The single cable from a robot's control cabinet plugs into the side of the base. This part carries the socket and closes the window behind it. The window's centre is the datum.
- Base: flat land 85 x 108 mm, centred on the datum; window 56 x 88 mm; four M5 threads at 68 x 76 mm.
- Socket, size 10B: flange 43 x 93 x 4 mm, opening 35 x 73 mm, four M4 x 8 screws at 32 x 83 mm, fitted from outside.
- Screw tips must not reach the cables inside.
- The wiring behind the socket is drawn out through the window for repair.
- Hire customers pull on the cable and splash the base.
- 300 a year.

The socket's flange is narrower than the window, which has to stay large for repairs, so a flat plate bridges the two. I laser-cut it from mild steel and zinc-plate it.

The socket's screws decide the thickness. Of their 8 mm, the flange takes 4 and its squeezed gasket 0.4, which leaves 3.6 mm. A 4 mm plate holds that as thread, about five turns, and no tip comes through. Steel threads stand repeated changes at that length better than aluminium ones, and no loose nuts can fall into the base.

The plate is 82 x 104 mm, inside the land on every side, with 6 mm corners. It overlaps the window by 13 mm at the sides and 8 mm at top and bottom, enough for a flat gasket. Four Ø5.5 holes match the base's M5 threads, and the 35 x 73 mm opening takes the socket's body.

The model, in OpenSCAD:

```openscad
// Connector plate.

$fn = 96;

CLEARANCE = 5.5;  // M5
PANEL_W = 82;
PANEL_H = 104;
PANEL_T = 4;

function corners_of(w, h) = [for (c = [[1, 1], [-1, 1], [-1, -1], [1, -1]]) [c[0] * w / 2, c[1] * h / 2]];

CONNECTOR_HOLES = corners_of(32, 83);
CONNECTOR_THREAD = 4;  // M4, tapped through
CONNECTOR_CUTOUT = [35, 73];
PANEL_SCREWS = corners_of(PANEL_W - 14, PANEL_H - 28);

module rounded_rectangle(size, r) {
    offset(r = r)
        square([size[0] - 2 * r, size[1] - 2 * r], center = true);
}

module holes(d, at) {
    for (p = at)
        translate(p)
            circle(d = d);
}

module panel_face(opening) {
    difference() {
        rounded_rectangle([PANEL_W, PANEL_H], 6);
        rounded_rectangle(opening, 3);
        holes(CLEARANCE, PANEL_SCREWS);
    }
}

linear_extrude(height = PANEL_T)
    difference() {
        panel_face(CONNECTOR_CUTOUT);
        holes(CONNECTOR_THREAD, CONNECTOR_HOLES);
    }
```
